This part ties a belt end to the carriage of a linear axis: two an axis, 1,000 a year. Datum: x outward from the carriage plate's end, z up from the belt's back, y from the middle.

The plate has M12 threads at y ±67.5, z 23.15, and its top is at z 45.6. The belt, 50 wide with a 2 mm back, arrives from outside below z 0, teeth down. It must turn up with its back against a wall at x 11, over a toothed bar. The bar is 86 wide, seats at x 6.2 beside the belt, and is held by two nuts at y ±35, z 23.15. These have 12 mm bodies and 19.7 heads, 4 high, which enter from outside.

The outer face must be at x 25, as travel depends on it. Rubber buffers, 20 across, strike it at y ±25, z 15.6. The belt pulls up to 3,700 N and never moves in its bend.

The 25 mm of depth is spent on the belt's bend: 11 up to the wall, then a nose of 12 mm radius, which leaves 2. That radius is tight for a belt, but this bend never flexes.

I mill the part from 6061-T6 flat bar, 180 x 45, in three set-ups, and paint it. A pocket 98 wide and 6.2 deep gives the toothed bar its metal seat. Within it, a track 51 wide goes on to x 11 and centres the belt with 0.5 mm at each edge. The nose's radius runs out beside the belt, so no sharp edge meets it.

The M12 heads are sunk 12.5 deep, and the nuts' recesses are 4 deep, so every head lies flush or lower and the buffers meet a flat face. The nuts' bores are 12 mm with a lead-in, for a press fit. The front edges are rounded by 1.5.

The model, in CadQuery:

```python
"""Belt connector. The belt's end turns up round the nose, in the pocket that faces the plate."""

import math

import cadquery as cq

CONNECTOR_T = 25
GRID = 45
CLEAR = {3: 3.4, 4: 4.5, 5: 5.5, 6: 6.6, 8: 9, 12: 13.5}
COUNTERBORE = {6: 11, 8: 14, 12: 20}
LEAD_IN = 0.5
SHAFT_Z = 84.7
BELT_W = 50
BELT_BACK = 2
TOOTH_H = 2.5
PULLEY_D = 100
TOOTH_GAP_DEPTH = 2.35
BELT_R = PULLEY_D / 2 - TOOTH_GAP_DEPTH + TOOTH_H  # the belt rests with its tooth tips on the floors of the gaps
BELT_TOP = SHAFT_Z + BELT_R + BELT_BACK
PLATE_H = 45
PLATE_Z = 137.5
CONNECTOR_W, CONNECTOR_H, CONNECTOR_R, CONNECTOR_EDGE = 180, 45, 3, 1.5
CONNECTOR_SCREW_Y, CONNECTOR_SCREW_Z, CONNECTOR_SUNK = 1.5 * GRID, PLATE_Z + PLATE_H / 2 - BELT_TOP, 12.5
POCKET_W, POCKET_H, POCKET_DEPTH, POCKET_R, TRACK_W, TRACK_X = 98, 42.5, 6.2, 5, BELT_W + 1, 11
NOSE_R, NOSE_W, NOSE_PILOT = 12, 52, 2
CLAMP_SCREW_Y = 35
CLAMP_NUT_HEAD = 20
CLAMP_NUT_HEAD_L = 4
CLAMP_NUT_D = 12
SIDES = (-1, 1)


def pocket(width, depth):
    """A pocket with round corners in the back, open at the bottom."""
    return (
        cq.Workplane("XY")
        .box(depth, width, 2 * POCKET_H, centered=(False, True, True))
        .edges("|X")
        .fillet(POCKET_R)
    )


def nose(y):
    """The profile of the space under the nose, at y."""
    x = TRACK_X + NOSE_R
    return (
        cq.Workplane("XZ", origin=(0, y, 0))
        .moveTo(POCKET_DEPTH, -NOSE_PILOT)
        .lineTo(x, -NOSE_PILOT)
        .lineTo(x, 0)
        .threePointArc((x - NOSE_R * math.sqrt(0.5), NOSE_R - NOSE_R * math.sqrt(0.5)), (TRACK_X, NOSE_R))
        .lineTo(POCKET_DEPTH, NOSE_R)
        .close()
    )


connector = (
    cq.Workplane("XY")
    .box(CONNECTOR_T, CONNECTOR_W, CONNECTOR_H, centered=(False, True, False))
    .edges("|X")
    .fillet(CONNECTOR_R)
    .faces(">X")
    .edges()
    .fillet(CONNECTOR_EDGE)
    .cut(pocket(POCKET_W, POCKET_DEPTH))
    .cut(pocket(TRACK_W, TRACK_X))  # the track centres the belt
    .cut(nose(0).extrude(NOSE_W / 2, both=True))
)
for side in SIDES:  # the nose's radius runs out beside the belt
    connector = connector.cut(nose(side * NOSE_W / 2).revolve(180, (0, -NOSE_PILOT), (-side, -NOSE_PILOT)))

front = cq.Workplane("YZ", origin=(CONNECTOR_T, 0, CONNECTOR_SCREW_Z))
head_floor = cq.Workplane("YZ", origin=(CONNECTOR_T - CLAMP_NUT_HEAD_L, 0, CONNECTOR_SCREW_Z))
clamp_screws = [(side * CLAMP_SCREW_Y, 0) for side in SIDES]
connector = (
    connector.copyWorkplane(front)
    .pushPoints([(side * CONNECTOR_SCREW_Y, 0) for side in SIDES])
    .cboreHole(CLEAR[12], COUNTERBORE[12], CONNECTOR_SUNK)
    .copyWorkplane(front)
    .pushPoints(clamp_screws)
    .circle(CLAMP_NUT_HEAD / 2)
    .cutBlind(-CLAMP_NUT_HEAD_L)
    .copyWorkplane(head_floor)
    .pushPoints(clamp_screws)
    .cskHole(CLAMP_NUT_D, CLAMP_NUT_D + 2 * LEAD_IN, 90)
)

result = connector
```
